On a drone's propeller, two folding blades turn on 12 mm sleeves that stand in the hub, 42 mm to each side of the shaft. This part ties the sleeves' upper ends together, so that the blades' pull doesn't tip them outward. Heights are from the hub's upper face: thrust washers end at 13.5 mm, the sleeves at 15.5 mm, and a central block of 42 x 36 mm at 11 mm. An M6 bolt comes down through each sleeve. Four M4 hub screws with 7 mm heads, 11 mm from the centre both ways, must come out from above with the propeller assembled. Each sleeve pushes outward with 1.75 kN at top speed, and a spring presses each washer up with 520 N. The place is wet with crop chemicals; 6,000 are needed a year.

The two outward pushes balance through this part, so it is mainly a flat tie in tension. I mill it from 6061-T6 bar in two set-ups and anodise it against the chemicals.

Each sleeve enters a 12 mm seat, 2 mm deep. The pressure there, 1,750 / (12 x 2) = 73 MPa, is well inside what the alloy bears. Above each seat a 6.6 mm hole passes the bolt, which clamps the sleeve.

The plate is 4 mm thick and 26 mm wide at the ends. In the middle it narrows to 14 mm, so its edge lies about 0.5 mm clear of the hub screws' heads and they lift straight out. A rib 12 mm wide and 2 mm high runs along the top and gives back section at the waist: 14 x 4 + 12 x 2 = 80 mm², or 22 MPa.

CAD program (CadQuery, mm):

```python
"""Bridge. Z = 0 is its underside, 13.5 mm above the hub's upper face."""

import cadquery as cq

SIDES = (1, -1)  # left, right
CLEAR = {3: 3.4, 4: 4.5, 5: 5.5, 6: 6.6}  # clearance holes
BLADE_PIVOT = 42
BRIDGE_T = 4
BRIDGE_RIB = 2
PIVOT_D = 12
BRIDGE_SEAT = 2
BLADE_PIVOTS = [(side * BLADE_PIVOT, 0) for side in SIDES]


def both_sides(half):
    """Corners for +x, completed by their mirror images."""
    return half + [(-x, y) for x, y in half[::-1]]


def bridge_outline():
    """Waisted, so that the hub's screws pass it."""
    half = [(16, -7), (27, -13), (BLADE_PIVOT + 13, -13)]
    return both_sides(half + [(x, -y) for x, y in half[::-1]])


def make_bridge():
    plate = (
        cq.Workplane("XY")
        .polyline(bridge_outline())
        .close()
        .extrude(BRIDGE_T)
    )
    plate = plate.edges("|Z").edges("<X or >X").fillet(12)
    waist = cq.selectors.BoxSelector((-30, -14, -1), (30, 14, BRIDGE_T + 1))
    plate = plate.edges("|Z").edges(waist).fillet(8)

    rib = (
        cq.Workplane("XY", origin=(0, 0, BRIDGE_T))
        .rect(2 * BLADE_PIVOT + 18, 12)
        .extrude(BRIDGE_RIB)
        .edges("|Z")
        .fillet(5.5)
    )

    return (
        plate.union(rib)
        .faces("<Z")
        .workplane(origin=(0, 0, 0))
        .pushPoints(BLADE_PIVOTS)
        .cboreHole(CLEAR[6], PIVOT_D, BRIDGE_SEAT)
    )


result = make_bridge()
```
